An autoclave door is held shut on its right side by two hooks. They pull on rollers that this part must carry and tie to the vessel. In mm from the vessel's axis: x to the right, z up, y back from the front plate's face.

- Roller pins: upright, 14 diameter, at x 263, y -48, z ±125. The two must line up. Rollers are 20 in diameter and 28 long.
- Steam pushes the door with 0.28 × π × 203.6² = 36.5 kN. The hooks take 234 / 497 of it, so each roller is pulled forward with 8.6 kN, and 1.5 times that at the proof test.
- Hooks 16 thick swing in beside the rollers, back to y -0.5.
- The vessel's ring is 437 across, from y -8 to 41.5, in 316 steel that can be welded.
- The front plate fills y 0 to 2. Its windows there span x 203 to 279, 48 high. M5 screws come through it at radius 231, at 0° and ±45°.
- A partition stands at x 281.
- 400 a year.

Two forks welded on separately would each be pulled out of line by their welds. I join them by a bow in a single investment casting of 316, weld it round the ring, and ream the 14 mm pin holes in line afterwards.

The bow follows the ring over 98 degrees with 0.2 mm of clearance. It lies flat behind the front plate and holds the three M5 threads. It is 29.5 mm deep, which leaves 10 mm of ring bare behind it for the weld.

The roots of the forks carry the most. At the ring's surface the pull has a lever of 84 mm on a section 45 mm high and 29.5 deep: 8,600 × 84 / (45 × 29.5² / 6) = 111 MPa, and 166 at proof.

Each fork has two ears of 8 mm, 29 mm apart, so the roller has 1 mm of play. Beside the pin hole an ear sees 4,300 / (14 × 8) = 38 MPa. The floor between the ears lies at y 2, clear of the swinging hook.

The part in build123d (millimetres):

```python
"""Catch yoke."""

from math import cos, radians, sin
from build123d import *

PLATE = 2
AX, AZ = 301, 295
RING_R = 218.5
YOKE_BACK = 31.5
RING_SCREW_R = 231
BEAM_DZ = 125
FORK_GAP = 29
FORK_H = 45
EAR_R = 14
CATCH = Vector(564, -48)
PIN_HOLE = 14


def polar(r, angle):
    return Vector(r * cos(radians(angle)), r * sin(radians(angle)))


def rod(d, a, b):
    way = Vector(b) - Vector(a)
    return Solid.make_cylinder(d / 2, way.length, Plane(a, z_dir=way))


def outline(*corners):
    """A face from corners (x, y) or (x, y, radius)."""
    with BuildSketch() as s:
        Polygon(*[c[:2] for c in corners])
        for x, y, r in (c for c in corners if len(c) == 3):
            fillet(s.vertices().sort_by_distance((x, y, 0))[0], r)
    face = s.face()
    return face if face.normal_at().Z > 0 else -face


def bores(d, axis, spots, start, end):
    """Holes along one axis, at spots given in the two other coordinates."""
    return [rod(d, (*s[:axis], start, *s[axis:]), (*s[:axis], end, *s[axis:])) for s in spots]


RING_SCREWS = [(AX + v.X, AZ + v.Y) for v in (polar(RING_SCREW_R, 45 * i) for i in range(8))]


def yoke(side, pin, inner, floor, ear_foot):
    """A bow that is welded round the ring, with two forks for upright pins. x counts outward from the vessel's axis."""
    x = abs(pin.X - AX)
    with BuildPart() as p:
        with BuildSketch(Plane.XZ.offset(-PLATE)):
            Circle(RING_SCREW_R + 11)
            Polygon((0, 0), polar(400, -49), polar(400, 49), mode=Mode.INTERSECT)
        extrude(amount=PLATE - YOKE_BACK)
        for z in (-BEAM_DZ, BEAM_DZ):
            with BuildSketch(Plane.XY.offset(z)):
                add(outline((150, PLATE), (inner, PLATE), (inner, floor), (x + EAR_R, floor), (x + EAR_R, YOKE_BACK, 8), (150, YOKE_BACK)) if floor < 0
                    else outline((150, PLATE), (x + EAR_R, PLATE), (x + EAR_R, YOKE_BACK, 8), (150, YOKE_BACK)))
            extrude(amount=FORK_H / 2, both=True)
            with BuildSketch(Plane.XY.offset(z + FORK_GAP / 2), Plane.XY.offset(z - FORK_H / 2)):
                add(outline((ear_foot, PLATE), (x - EAR_R, pin.Y), (x + EAR_R, pin.Y), (x + EAR_R, PLATE)))
                with Locations((x, pin.Y)):
                    Circle(EAR_R)
            extrude(amount=(FORK_H - FORK_GAP) / 2)
        add(rod(2 * RING_R + 0.4, (0, 0, 0), (0, 50, 0)), mode=Mode.SUBTRACT)
    return p.part if side > 0 else p.part.mirror(Plane.YZ)


CATCH_YOKE = (1, CATCH, 0, PLATE, CATCH.X - AX - 22)
casting = yoke(*CATCH_YOKE)
side = 1
pin = CATCH

with BuildPart() as p:
    add(casting)
    add(bores(PIN_HOLE, 2, [(pin.X - AX, pin.Y)], -200, 200), mode=Mode.SUBTRACT)
    spots = [(x - AX, z - AZ) for x, z in RING_SCREWS if side * (x - AX) > 1]
    add(bores(5, 1, spots, PLATE, PLATE + 13) + bores(4.2, 1, spots, PLATE, PLATE + 16), mode=Mode.SUBTRACT)

result = p.part
```
